A lift runs on two profile rails, each on the front of a steel column. The column is rolled tube, neither straight nor thick enough to take a rail directly. Design what lies between them.

- Column: 100 mm wide with 8 mm corner radii, 4 mm wall, 1,506 mm between its end plates. Its front wall has 13.5 mm holes on the rail's screw pattern.
- Switches: one column carries three on its front, each 40 mm long (upright) and 16 mm wide. Their middles lie 38 mm from the column's middle, toward the other column, and 68, 189 and 1,460 mm above its lower end.
- Rail: 45 mm wide, 1,480 mm long, centred on the column. Fourteen M12 screws at 105 mm pitch reach 14 mm below its seat, which must lie 15 mm in front of the column.
- The rail must be located sideways along its whole length.
- Guide blocks pass 9.5 mm above the rail's seat.
- Each block pulls or presses with up to 7 kN.
- Indoors, dry.
- 300 needed a year.

Four millimetres of tube wall holds little more than two turns of M12 thread, so the pad has to supply both thread and straightness. It is S355 flat bar, sawn to 1,490 mm and welded to the column. That leaves 8 mm at each end for the weld.

Welding bends the column, so seat, shoulder and threads are cut afterwards, in the finished frame. The bar is 60 mm wide and lies 1 mm off the rail's middle, away from the other column. That leaves 13 mm of flat column face on the inner side and 11 mm on the outer for a fillet weld. The three switches stand on the inner side with their near sides 38 − 8 = 30 mm from the column's middle, so a centred bar would touch them, with no play. This one ends at 29 mm and clears them by 1 mm. A weld doesn't fit in that gap, so it stops 5 mm short of each switch. The other column takes the same pad, turned end for end.

Below the seat the pad is 15 mm thick, giving the screws 14 mm of thread, more than their diameter. The taps run out through the column's holes. Along the inner edge a shoulder 3 mm high and 6.5 mm wide locates the rail; the blocks pass 6.5 mm above it. The other edge stays open, so the rail can be pressed sideways against the shoulder before its screws are tightened.

The part in CadQuery (millimetres):

```python
"""Rail pad. Origin: middle of the rail's seat; it lies along x like its rail."""

import cadquery as cq

# Lift rail
RAIL_W = 45
HOLE_COUNT, HOLE_PITCH = 14, 105
M = 12

# Pad
W = 60
T = 15
SHOULDER = 3
LENGTH = 1490
OUT = 1  # how far the bar lies off the rail's middle, to clear the switches

back, front = -W / 2 - OUT, W / 2 - OUT

pad = (
    cq.Workplane("YZ")
    .polyline([
        (back, -T),
        (front, -T),
        (front, SHOULDER),
        (RAIL_W / 2, SHOULDER),
        (RAIL_W / 2, 0),
        (back, 0),
    ])
    .close()
    .extrude(LENGTH / 2, both=True)
    .copyWorkplane(cq.Workplane("XY"))
    .rarray(HOLE_PITCH, 1, HOLE_COUNT, 1)
    .hole(M)
)

result = pad
```
